- Sticks the loose tail of a strap down on the strap itself, so that no end flaps.
- All straps have a loop face along their whole length.
- Eight tails are 25 mm wide: hangers, thigh straps and boot straps. Two are 38 mm wide: the waist belt.
- Datum: the end of the tail. The piece is sewn flush with that end, on the side that faces the strap.
- The tail with its piece must pass through a 4.9 mm gap in a buckle; the webbing itself is 1.5 mm thick.
- Load: the share of a hand-tightened strap's pull that reaches the tail, along the strap.
- Opened and closed daily; sweat and lint.
- Ten per product: 200,000 a year.

Two tail widths would suggest two pieces, but one size serves both. A rectangle of 38 × 25 mm lies lengthwise under a 25 mm tail and crosswise under a 38 mm tail, and fills the width each time.

It is hook tape bought on a 25 mm roll and cut to 38 mm with a hot blade. The roll's own edges give the width, so each piece takes one cut, and the heat seals the cut ends against fraying.

At 1 mm thick it brings the tail to 2.5 mm, which passes the 4.9 mm gap easily. Each piece offers 950 mm² of hook, less the seam. The pull runs along the strap, so it loads the hooks in shear, while the wearer opens them by peeling.

CAD program (CadQuery, mm):

```python
"""Hook tape. Origin in the middle of the piece, x along its 38 mm, y through its thickness.

The tail's end lies at x = 19 under a 25 mm tail, and at z = 12.5 under a 38 mm tail.
"""

import cadquery as cq

HOOK_W, HOOK_L, HOOK_T = 25, 38, 1  # hook tape under each strap's tail

strap = cq.Workplane("XY").box(HOOK_L, HOOK_T, HOOK_W)

result = strap
```
